- Joins a flat hip lever to a rod that swings sideways to follow the thigh.
- Datum: the swing axis at mid-height; the rod points forward.
- Swivel: turns in two bushes, 8 × 10 × 3, which also locate it endwise. Its middle is 9.8 across and 5.8 high, and its ends are 12 apart.
- Rod: 5 across, square to the axis. It swings 55 degrees to each side and must stop there.
- Lever: 3 thick, standing upright, with a tang 8.2 high that ends 8 behind the axis. Cross holes of 2.5 at 12.5 and 19; the pins are 16 long.
- Loads: 2.6 N m up and down on the rod; 3.6 N m sideways against either stop, with 5 N m of twist.
- In the open, against clothing. 16,000 a year.

The piece needs a socket at one end, a bearing at the other and a fan-shaped slit between two lips. Milling that 16,000 times a year is slow. A die-cast aluminium body comes out with socket, slit and a cored bore, so only the bore is reamed and the pin holes drilled.

It is 32 long, 16 wide and 12 high, which matches the swivel and the pins. Just above and below the slit the round nose leaves about 2.9 mm of metal round the 10 mm bore; the rounded edges thin this to 2.3 mm at the middle of each bush, and to nothing at the top and bottom faces. The bushes press in flush from above and below and hold the swivel between them.

The slit is just over 5 mm high and opens forward. Its side faces are the stops: 3.6 N m at about 7.6 mm from the axis is some 470 N on the nose's edge.

The socket has 0.2 mm of play in the lever's thickness at its bottom and, with the draft, nearly 0.8 mm at its mouth. Its cheeks take the rod's twist near the bottom. The two pins, 6.5 mm apart, share the 2.6 N m as a pair of 400 N forces. Edges are rounded by 3.5 mm for the sake of clothes.

CAD program (CadQuery, mm):

```python
"""Knuckle."""

import math
import cadquery as cq

LEFT, RIGHT = 1, -1  # here the two ends of a hole; x points forward, z up the swing axis
SIDES = (LEFT, RIGHT)
LEAD_IN = 0.4  # at the mouths of holes
SWING_STOP = 55  # to each side of straight ahead
LEVER_T = 3
KNUCKLE_W, KNUCKLE_T, KNUCKLE_BACK, KNUCKLE_EDGE = 16, 12, 24, 3.5
TANG_END, TANG_W, TANG_PINS, TANG_PIN_D, TANG_PLAY = 8, 8.2, (12.5, 19), 2.5, 0.2  # behind the swivel; it bottoms in its socket
LINER_OD = 10
ROD_D = 5


def tan(degrees):
    return math.tan(math.radians(degrees))


def polar(radius, degrees):
    return cq.Vector(radius * math.cos(math.radians(degrees)), radius * math.sin(math.radians(degrees)))


def knuckle_slit():
    """The fan in which the rod swings; its ends are the stops."""
    edge = polar(ROD_D / 2, SWING_STOP + 90)
    start, end = edge + polar(3, SWING_STOP), edge + polar(40, SWING_STOP)
    fan = (
        cq.Workplane("XY")
        .polyline([(start.x, start.y), (end.x, end.y), (end.x, -end.y), (start.x, -start.y)])
        .close()
        .extrude(KNUCKLE_T, both=True)
    )
    low, high = ROD_D / 2 + 0.1, ROD_D / 2 + 0.1 + 40 * tan(1.5)
    wedge = (
        cq.Workplane("XZ")
        .polyline([(-1, -low), (39, -high), (39, high), (-1, low)])
        .close()
        .extrude(50, both=True)
    )
    return fan.intersect(wedge)


def knuckle_slot():
    """The socket for the lever's tang; its cheeks take the rod's twist."""
    half_t, half_w = (LEVER_T + TANG_PLAY) / 2, TANG_W / 2 + TANG_PLAY
    section = cq.Sketch().rect(2 * half_t, 2 * half_w).vertices().fillet(0.5)
    return (
        cq.Workplane(cq.Plane(origin=(-TANG_END, 0, 0), xDir=(0, 1, 0), normal=(-1, 0, 0)))
        .placeSketch(section)
        .extrude(KNUCKLE_BACK + KNUCKLE_W - TANG_END, taper=-1)
    )


def knuckle_casting():
    nose, corner = KNUCKLE_W / 2, 4.5
    return (
        cq.Workplane("XY")
        .moveTo(0, -nose)
        .threePointArc((nose, 0), (0, nose))
        .lineTo(corner - KNUCKLE_BACK, nose)
        .tangentArcPoint((-KNUCKLE_BACK, nose - corner), relative=False)
        .lineTo(-KNUCKLE_BACK, corner - nose)
        .tangentArcPoint((corner - KNUCKLE_BACK, -nose), relative=False)
        .close()
        .extrude(KNUCKLE_T / 2, taper=2)
        .faces(">Z")
        .edges()
        .fillet(KNUCKLE_EDGE)
        .mirror("XY", union=True)
        .cut(knuckle_slit())
        .cut(knuckle_slot())
    )


swivel_bore = cq.Workplane("XY").circle(LINER_OD / 2).extrude(KNUCKLE_T, both=True)
pin_holes = (
    cq.Workplane("XZ")
    .pushPoints([(-behind, 0) for behind in TANG_PINS])
    .circle(TANG_PIN_D / 2)
    .extrude(KNUCKLE_W, both=True)
)
knuckle = knuckle_casting().cut(swivel_bore).cut(pin_holes)

# Chamfers at the mouths of the pin holes
depth = LEAD_IN + 0.1
tip = TANG_PIN_D / 2 - 0.1
for hand in SIDES:
    for behind in TANG_PINS:
        knuckle = knuckle.cut(
            cq.Workplane(
                obj=cq.Solid.makeCone(
                    tip + depth,
                    tip,
                    depth,
                    cq.Vector(-behind, hand * KNUCKLE_W / 2, 0),
                    cq.Vector(0, -hand, 0),
                )
            )
        )

result = knuckle
```
